Each drive carrier in a server shows a status light at its front, but the lamp sits on a circuit board behind the drive. Bring the light forward, 120,000 times a year.

Measure y back from the carrier's front face, x and z from the light's axis.

- Lamp board: face at y 180.5. The carrier slides toward it and must not touch it.
- Front lens: its 2.4 mm square stub ends at y 12 when the front lever is shut. As the lever opens, the stub swings across the axis and, while in line with it, reaches y 16.7.
- Carrier, moulded in PC-ABS: two bosses with 2 mm holes, 4 mm deep or more, tops at z -1.25, at y 27.5 and 165. Between them a drive-holding strip lies below z -2.4 and must stay removable. A step in the carrier's front wall stands at x +1.6.

It sees no load but its own weight, in air of up to 60 °C.

Lamp and lens lie on one line, so a straight bar will do, with no bend to lose light. I mould it in clear polycarbonate, which stands 60 °C easily, in a polished tool. The gate is on one side, away from the two lit ends.

The bar is 2.5 mm square, to match the lens's stub, and clears the step in the front wall by 0.35 mm. It runs from y 17.6 to 178. That keeps it 0.9 mm behind the swinging stub and 2.5 mm off the lamp board. With the lever shut, the light crosses a gap of 5.6 mm to the stub.

Two pegs, 1.9 mm across and 4 mm long, enter the bosses, where ultrasound is to weld them. Their tips are chamfered by 0.3 mm to find the holes. Plain pegs wouldn't weld reliably: they would stand 0.05 mm clear of the holes all round, with nothing to melt. So each peg has three ridges along it, 0.25 mm high and starting 1 mm from the tip, which overlap the hole by 0.2 mm and melt into its wall.

The 137.5 mm between the pegs needs no further support: under its own weight the bar sags by less than 0.05 mm. So the strip below stays free to come off.

The part in CadQuery (millimetres):

```python
"""Tray pipe. Carries the bay's light from the backplane to the handle"""

import cadquery as cq

FACE = 5
PIPE = 2.5
PIPE_PEGS = (27.5, 165)
PIPE_Y = 17.6
DRIVE_END = 172.5
SATA_GAP = 8
BACKPLANE = FACE + DRIVE_END + SATA_GAP


def posts(plane, places, d, height, taper=0.5):
    """Round bosses, d across at the plane."""
    return plane.pushPoints(places).circle(d / 2).extrude(height, taper=taper)


front, back = PIPE_Y, BACKPLANE - FACE - 2.5
pegs = posts(
    cq.Workplane("XY").workplane(offset=-PIPE / 2),
    [(0, y) for y in PIPE_PEGS],
    1.9,
    -4,
)
ridges = (  # a triangle's corners, 0.25 proud of each peg, melt into the boss
    cq.Workplane("XY")
    .workplane(offset=-PIPE / 2)
    .pushPoints([(0, y) for y in PIPE_PEGS])
    .polygon(3, 1.9 + 2 * 0.25)
    .extrude(-3, taper=0.25)  # so the corners slope by 0.5 degrees, like the pegs
)

result = (
    cq.Workplane("XY", origin=(0, (front + back) / 2, 0))
    .box(PIPE, back - front, PIPE)
    .union(pegs)
    .faces("<Z")
    .edges()
    .chamfer(0.3)
    .union(ridges)
)
```
